Design the crank that lowers a drone's landing leg. It turns in 10.2 mm holes in two 5 mm plates, 21 mm apart inside. A servo with a 25-tooth, 5.9 mm spline enters 3.5 mm deep from one plate's outer face, and stalls at 2 N m. Midway between the plates, two links with a 4.5 mm gap take hold 19 mm from the axis, on a 4 mm bush. The crank swings 113° and ends against a 3 mm pin whose centre is 13.6 mm from the axis. There the links can press on the bush with 1.5 kN in a hard landing, and the servo shaft must be spared side loads. 2,000 a year, used outdoors.

The spline decides the process. Cutting 25 fine internal teeth in 2,000 metal cranks is slow, while a mould gives them free, so this is PA6-GF30, parted on the arm's middle plane. Two core pins meet in the middle and form the bore.

A 10 mm journal at each end runs in the plates to take the side load. Alone, they wouldn't spare the servo: the crank must shift 0.1 mm before the journals touch their holes, and the spline has no play, so a landing would load the servo shaft first. The servo's screws are therefore tightened last, with the leg lowered and pushed up against the crank, so that the journals already bear. Its 4.2 mm lug holes leave the M3 screws 0.6 mm each way for this. A replacement servo is fitted the same way. The 12 mm barrel between the journals is 20.6 mm long, for 0.2 mm of play at each end.

The arm is 4 mm thick, 0.25 mm clear of each link, and 10 mm wide. Its eye is drilled after moulding to 4.1 mm, so draft doesn't tilt the bush. This eye is the weak spot: 1,500 / (4 × 4) = 94 MPa under the bush leaves no real margin, and has to be tested.

The part in FreeCAD (millimetres):

```python
"""Retract crank. Its journals run in both plates (the cheeks); the servo's spline is there for torque."""

import math

import FreeCAD as App
import Part
from FreeCAD import Vector

DRAFT = 0.6
BARREL_R, BARREL_L, WEB = 6, 20.6, 4
CHEEK_T = 5
CHEEK_GAP = 21
CHEEK_OUT = CHEEK_GAP / 2 + CHEEK_T
SPLINE_D, SPLINE_ROOT, SPLINE_TEETH, SPLINE_L = 5.9, 5.4, 25, 4.5  # 25-tooth servo spline
CRANK_R = 19
CRANK_W = 10
CRANK_JOURNAL = 10  # in 10.2 holes; the servo is tightened last, with the journals bearing
LINK_BUSH = 4
Z = Vector(0, 0, 1)


def tan(angle):
    return math.tan(math.radians(angle))


def polar(radius, angle):
    return (radius * math.cos(math.radians(angle)), radius * math.sin(math.radians(angle)))


def outline(points):
    """A closed face through 3D points."""
    return Part.Face(Part.makePolygon(points + points[:1]))


def turned(points):
    """A half section (radius, z) revolved about z."""
    return outline([Vector(r, 0, z) for r, z in points]).revolve(Vector(0, 0, 0), Z, 360)


def barrel():
    """The barrel with its two journals, drafted from the parting plane at z = 0."""
    shoulder = BARREL_L / 2
    barrel_end = BARREL_R - shoulder * tan(DRAFT)
    journal = CRANK_JOURNAL / 2
    journal_end = journal - (CHEEK_OUT - shoulder) * tan(DRAFT)
    return turned([
        (0, -CHEEK_OUT),
        (journal_end, -CHEEK_OUT),
        (journal, -shoulder),
        (barrel_end, -shoulder),
        (BARREL_R, 0),
        (barrel_end, shoulder),
        (journal, shoulder),
        (journal_end, CHEEK_OUT),
        (0, CHEEK_OUT),
    ])


def arm():
    """The web from the barrel's axis to its round end, drafted to both sides of z = 0."""
    h = WEB / 2
    wide = CRANK_W / 2
    narrow = wide - h * tan(DRAFT)
    bar = outline([
        Vector(0, -narrow, -h),
        Vector(0, -wide, 0),
        Vector(0, -narrow, h),
        Vector(0, narrow, h),
        Vector(0, wide, 0),
        Vector(0, narrow, -h),
    ]).extrude(Vector(CRANK_R, 0, 0))
    end = outline([
        Vector(CRANK_R, 0, -h),
        Vector(CRANK_R, -narrow, -h),
        Vector(CRANK_R, -wide, 0),
        Vector(CRANK_R, -narrow, h),
        Vector(CRANK_R, 0, h),
    ]).revolve(Vector(CRANK_R, 0, 0), Z, 180)
    return bar.fuse(end).removeSplitter()


def core_pins(d, width):
    """Two tapered pins that meet on the parting plane at z = 0."""
    ends = d / 2 + width / 2 * tan(DRAFT)
    return turned([(0, -width / 2), (ends, -width / 2), (d / 2, 0), (ends, width / 2), (0, width / 2)])


def spline(z):
    points = [polar((SPLINE_D, SPLINE_ROOT)[i % 2] / 2, 180 * i / SPLINE_TEETH) for i in range(2 * SPLINE_TEETH)]
    return outline([Vector(x, y, z) for x, y in points])


machined = True

crank = barrel().fuse(arm()).removeSplitter()
crank = crank.cut(core_pins(SPLINE_ROOT - 0.6, 2 * CHEEK_OUT))
crank = crank.cut(spline(-CHEEK_OUT).extrude(Vector(0, 0, SPLINE_L)))
if machined:
    crank = crank.cut(Part.makeCylinder((LINK_BUSH + 0.1) / 2, 2 * WEB, Vector(CRANK_R, 0, -WEB)))

result = crank.removeSplitter()
Part.show(result)
```
